The head joins two links to a tilting saddle clamp. Datum: axis of the clamp's seat, x forward, y up.

- Rear link: pivot (-0.5, -21), 20 mm over flanges, eye radius 7.5 mm; 8 mm pin in ears 36 mm wide outside, one end on a 4 mm floor, where an M5 screw from the other side clamps it; both have 11 mm countersunk heads.
- Front link: pivot (30.6, 8.0), a 20.2 mm fork with 8 mm radius eyes, on 10 mm bushes with 1 mm flanges.
- Cradle: arch of 13.5 mm radius, cheeks 37 mm apart inside and 56 mm outside, tied by two bridges 4.5 mm wide at x = ±10, which reach down to y = 12 at zero tilt. From this datum it tilts 10° nose down and 15° nose up.
- Top plate: its rib, 30 mm long across the head, reaches down to y = 13.5 with the rails gripped, and to y = 9.5 when the clamp is shut empty.
- Two M5 bolts from below, to nuts at x = ±15.5, y = 27 at zero tilt; 9 mm washers domed to 5 mm radius.
- Rubber spring: below, in a hollow of 24 mm radius about (32, -24.2).

Bolts pull 5 kN, the front one up to 7.1 kN; saddle hits reach 3,000 N. Outdoors. 30,000 a year.

One 7075-T6 forging, milled from both sides, above and below, then anodised, carries everything here. The outline is drafted from the middle plane.

A lens-shaped cross bar, 52 mm long, forms the seat. It is milled to 13.5 mm radius outside shoulders 36.4 mm apart, which centre the cradle with 0.3 mm on each side. It overhangs those shoulders by only 7.8 mm, so its bending is small. The middle is cut down to y = 8.5, 5 mm below the plate's rib with the rails gripped and 1 mm below it when the clamp is shut empty. The cut also clears the cradle's bridges: at 15° nose up the rear one comes down to y = 8.56, but behind the bar, where the head's top is at y = 7.5. The bridges pass closest over the 1.7 mm of forged bar left between the cut and each shoulder: at 15° nose up the front one clears it by only 0.2 mm, so a bridge forged 0.3 mm low touches the bar and can keep the cradle off its seat.

The washers sit in ball seats at (-19.5, -3.5) and (15.5, 1.5), on opposite sides of the axis, so the two bolts lock the tilt against each other. Above each seat a 6 mm slot fans out, because over the tilt range the rear bolt swings about 21° and the front one 26°. The front bolt's head is sunk in a 12 mm counterbore with a bevelled rim, since the spring slides over it.

The rear ears are slotted 20.2 mm wide; the front lug is 18 mm.

CAD program (CadQuery, mm):

```python
"""Head."""

import cadquery as cq
from math import acos, atan2, cos, degrees, hypot, radians, sin, sqrt, tan


def step(point, length, angle):
    return (point[0] + length * cos(radians(angle)), point[1] + length * sin(radians(angle)))


LINK = 48
SPAN, SPAN_ANGLE = 42.5, 30.5
WIDE, NARROW = 36, 18  # over the ears, and over the inner members
EYE = 8
DRAFT, EDGE = 2, 1
BUSH_BORE = 8
BUSH_D = 10
FLANGE_T = 1
END_PLAY = 0.2
FORK = NARROW + 2 * FLANGE_T + END_PLAY
CAP_D = 11
CAP_RIM = 0.3
SINK_D = CAP_D + 2 * CAP_RIM
SCREW_HOLE = 5.3
EAR_FLOOR = 4
HEAD_ANGLE = -12.5  # the head's turn from the seatpost's axes, in which SPAN_ANGLE is given
HEAD_REAR = (-0.5, -21)
HEAD_FRONT = step(HEAD_REAR, SPAN, SPAN_ANGLE - HEAD_ANGLE)
HEAD = [(*HEAD_REAR, EYE), (32, -24.2, -24), (*HEAD_FRONT, EYE), (9, 13.4, -6), (-22, 4, 3.5), (-32.7, -22.5, -24)]
TAIL_FROM, TAIL_R = -12, 18  # the bolt lug narrows on this arc
SEAT_R, SEAT_HALF, SEAT_RUNOUT = 13.5, 46, 10  # radius, half its angle, diameter of its run-outs
SEAT_FROM = WIDE / 2 + 0.2  # shoulders, which centre the cradle between its cheeks
BAR_TOP, BAR_BOTTOM = (2.5, 12.9), (12.3, 13.2)  # the lens of the cross bar: centre height and radius of its arcs
BAR_TIP, BAR_EDGE, BAR_DRAFT = 4, 1.5, 3
BAR_L = 52
BAR = [(17, 3.5), (19, 1.7), (22, 0.4), (BAR_L / 2, 0)]  # z, swell
RELIEF, RELIEF_FLOOR = 33, 8.5  # a square cut out of the seat's middle, for the top plate's rib and the cradle's bridges
HEAD_RECESS = 10  # radius left free for the front link
HEAD_SLOT = 9.5  # rear pivot to the floor of its slot
BALL_R, BOLT_ROOM, BOLT_SLOT = 5, 12, 6
REAR_BALL, FRONT_BALL = (-19.5, -3.5), (15.5, 1.5)  # centres of the washers' seats; the front bolt's head is sunk flush
RIM_AT, RIM_RUN = -2, 7  # a 45 degree bevel on the front counterbore, where the rubber spring slides over it
BOLT_SWINGS = [(REAR_BALL, -6, 14.5), (FRONT_BALL, -13.5, 10)]  # each slot fans out from its ball between two angles
FAN_FROM, FAN_TO = 2, 14  # heights above the ball
POINTER_AT, POINTER_D = 10.8, 1.4


def belt(circles):
    """The outline of a belt that runs round the circles."""
    pairs = list(zip(circles, circles[1:] + circles[:1]))
    normals = [degrees(atan2(b[1] - a[1], b[0] - a[0]) - acos((a[2] - b[2]) / hypot(b[0] - a[0], b[1] - a[1])))
               for a, b in pairs]
    outline = cq.Workplane("XY").moveTo(*step(circles[0], circles[0][2], normals[0]))
    for (a, b), leave, after in zip(pairs, normals, normals[1:] + normals[:1]):
        wrap = (after - leave) % 360 - (360 if b[2] < 0 else 0)
        outline = (
            outline.lineTo(*step(b, b[2], leave))
            .threePointArc(step(b, b[2], leave + wrap / 2), step(b, b[2], leave + wrap))
        )
    return outline.close()


def axle_hole():
    """The bore through the far ear and into the near one, with the screw's hole and two countersinks."""
    sink = cq.Workplane(obj=cq.Solid.makeCone(
        1, SINK_D / 2 + 1, SINK_D / 2, cq.Vector(0, 0, WIDE / 2 + 1 - SINK_D / 2), cq.Vector(0, 0, 1)))
    return (
        cq.Workplane("XY").circle(SCREW_HOLE / 2).extrude(WIDE / 2, both=True)
        .union(cq.Workplane("XY", origin=(0, 0, -EAR_FLOOR)).circle(BUSH_BORE / 2).extrude(WIDE / 2, both=True))
        .union(sink)
        .union(sink.mirror("XY"))
    )


def lens(z, swell):
    """A section of the cross bar; its underside swells where it blends into the head."""
    drafted = z * tan(radians(BAR_DRAFT))
    top_r, bottom_r = BAR_TOP[1] - drafted, BAR_BOTTOM[1] - drafted + swell
    tip_r = BAR_TIP - drafted
    # centre of the rounded tip, which touches both arcs from inside
    gap = BAR_BOTTOM[0] - BAR_TOP[0]
    rise = (gap**2 + (top_r - tip_r) ** 2 - (bottom_r - tip_r) ** 2) / (2 * gap)
    reach = sqrt((top_r - tip_r) ** 2 - rise**2)
    tip_x, tip_y = reach + tip_r, BAR_TOP[0] + rise
    upper_x, upper_y = step((0, BAR_TOP[0]), top_r, degrees(atan2(rise, reach)))
    lower_x, lower_y = step((0, BAR_BOTTOM[0]), bottom_r, degrees(atan2(rise - gap, reach)))
    return (
        cq.Workplane("XY", origin=(0, 0, z))
        .moveTo(upper_x, upper_y)
        .threePointArc((0, BAR_TOP[0] + top_r), (-upper_x, upper_y))
        .threePointArc((-tip_x, tip_y), (-lower_x, lower_y))
        .threePointArc((0, BAR_BOTTOM[0] - bottom_r), (lower_x, lower_y))
        .threePointArc((tip_x, tip_y), (upper_x, upper_y))
        .close()
        .val()
    )


def head_forging():
    root = cq.Solid.makeLoft([lens(0, BAR[0][1]), lens(*BAR[0])], True)
    bar = (
        cq.Workplane(obj=cq.Solid.makeLoft([lens(*row) for row in BAR]))
        .faces(">Z").edges().fillet(BAR_EDGE)
        .union(cq.Workplane(obj=root))
    )
    tail = (  # the bolt lug narrows to its tip
        cq.Workplane("XZ")
        .moveTo(TAIL_FROM, WIDE / 2)
        .lineTo(TAIL_FROM - TAIL_R, WIDE / 2)
        .lineTo(TAIL_FROM - TAIL_R, WIDE / 2 - TAIL_R)
        .threePointArc(step((TAIL_FROM, WIDE / 2 - TAIL_R), TAIL_R, 135), (TAIL_FROM, WIDE / 2))
        .close()
        .extrude(LINK, both=True)
    )
    return (
        belt(HEAD).extrude(WIDE / 2, taper=DRAFT)
        .cut(tail)
        .faces(">Z or %CYLINDER").edges("not |Y").fillet(EDGE)
        .union(bar)
        .mirror("XY", union=True)
    )


head = head_forging()

# seats of the cradle
seat_start, seat_end = 90 - SEAT_HALF, 90 + SEAT_HALF
seat_middle, seat_outer = SEAT_R + SEAT_RUNOUT / 2, SEAT_R + SEAT_RUNOUT
seat = (
    cq.Workplane("XY", origin=(0, 0, SEAT_FROM))
    .moveTo(*step((0, 0), SEAT_R, seat_start))
    .threePointArc(step(step((0, 0), seat_middle, seat_start), SEAT_RUNOUT / 2, seat_start - 90),
                   step((0, 0), seat_outer, seat_start))
    .threePointArc((0, seat_outer), step((0, 0), seat_outer, seat_end))
    .threePointArc(step(step((0, 0), seat_middle, seat_end), SEAT_RUNOUT / 2, seat_end + 90),
                   step((0, 0), SEAT_R, seat_end))
    .threePointArc((0, SEAT_R), step((0, 0), SEAT_R, seat_start))
    .close()
    .extrude(BAR_L)
)
head = head.cut(seat).cut(seat.mirror("XY"))

relief = (
    cq.Workplane("ZX", origin=(0, RELIEF_FLOOR, 0))
    .rect(RELIEF, RELIEF)
    .extrude(SEAT_R)
    .edges("|Y").fillet(BOLT_ROOM / 2)
)
head = head.cut(relief)

# faces of the lug
recess = cq.Workplane("XY", origin=(*HEAD_FRONT, NARROW / 2)).circle(HEAD_RECESS).extrude(WIDE)
head = head.cut(recess).cut(recess.mirror("XY"))
head = head.cut(cq.Workplane("XY", origin=(*HEAD_FRONT, 0)).circle(BUSH_D / 2).extrude(WIDE, both=True))

head = head.cut(cq.Workplane("XY", origin=(*HEAD_REAR, 0)).box(40, 2 * HEAD_SLOT, FORK))
head = head.cut(axle_hole().translate((*HEAD_REAR, 0)))

for ball, start, end in BOLT_SWINGS:
    at_ball = cq.Plane((*ball, 0), (1, 0, 0), (0, 1, 0))
    head = head.cut(cq.Workplane(at_ball).sphere(BALL_R))
    head = head.cut(cq.Workplane(at_ball).circle(BOLT_ROOM / 2).extrude(-30))
    fan = cq.Workplane(at_ball)
    for height in (FAN_FROM, FAN_TO):
        rear, front = [height * tan(radians(angle)) for angle in (start, end)]
        fan = fan.pushPoints([((rear + front) / 2, 0, height)]).slot2D(front - rear + BOLT_SLOT, BOLT_SLOT)
    head = head.cut(fan.loft(ruled=True))

rim = cq.Face.makeFromWires(
    cq.Wire.makeCircle(BOLT_ROOM / 2, cq.Vector(FRONT_BALL[0], RIM_AT, 0), cq.Vector(0, 1, 0)), [])
bevel = cq.Solid.extrudeLinear(rim, cq.Vector(1, -1, 0).normalized() * RIM_RUN)
head = head.cut(cq.Workplane(obj=bevel))

# pointer of the tilt scale
pointer = cq.Solid.makeCone(
    0, POINTER_D, POINTER_D, cq.Vector(0, POINTER_AT, BAR_L / 2 - POINTER_D / 2), cq.Vector(0, 0, 1))
head = head.cut(cq.Workplane(obj=pointer))

result = head
```
